- Holds three leads where they enter a drone's motor pod, so that vibration and tugs don't reach their solder joints.
- It sits in a smooth bore of 22 diameter; positions are from the bore's axis, seen along it.
- Two power leads, 3.0 diameter, lie 7 either side and 4 below. One signal lead, 1.8 diameter, lies 3 above.
- The leads arrive with a circuit board on one end and a plug on the other, so nothing can be threaded over them.
- Outdoors, -10 to +50 °C, next to a warm motor; shaken at 39 to 46 Hz in hover.
- Six per aircraft, 600 a year.

The leads have finished ends, so the bush must open. It is a disc of 3 mm silicone with three holes, each slit 0.6 wide straight out to the rim. The leads press in from the side.

Grip comes from squeeze alone. The disc is 22.6 across for a 22 bore, and the holes are 0.4 smaller than their leads: 2.6 and 1.4.

The squeeze also closes the slits. Going from 22.6 to 22 shortens the rim by 1.9, and the three slits together are 1.8.

Silicone stays soft over the whole temperature range. A flat shape is cut from sheet by laser, so 600 a year need no mould.

CAD program (FreeCAD, mm):

```python
"""Lead bush. Slit, so that it goes round the three leads of a finished controller; squeezed into the motor seat's bore, it takes the strain off their solder."""

import math
import FreeCAD as App
import Part
from FreeCAD import Vector

SPIGOT_BORE = 22
ESC_SUPPLY_AT = (-24.5, 7)
BRANCH_LEADS = {"red": (3, ESC_SUPPLY_AT[1], -4, 3.5, -2), "black": (3, -ESC_SUPPLY_AT[1], -4, -3.5, -2), "grey": (1.8, 0, 3, 0, 4)}
BUSH_T = 3
BUSH_GRIP = 0.6
BUSH_SLIT = 0.6
LEAD_GRIP = 0.4

bush = Part.makeCylinder((SPIGOT_BORE + BUSH_GRIP) / 2, BUSH_T)
bush.rotate(Vector(0, 0, 0), Vector(0, 0, 1), 90)  # the seam falls in the grey lead's slit

for d, y, z, *_ in BRANCH_LEADS.values():
    hole = Part.makeCylinder((d - LEAD_GRIP) / 2, BUSH_T)
    slit = Part.makeBox(SPIGOT_BORE, BUSH_SLIT, BUSH_T, Vector(0, -BUSH_SLIT / 2, 0))
    at = App.Placement(Vector(y, z, 0), App.Rotation(Vector(0, 0, 1), math.degrees(math.atan2(z, y))))
    for tool in (hole, slit):
        bush = bush.cut(tool.transformed(at.toMatrix()))

result = bush.removeSplitter()
Part.show(result)
```
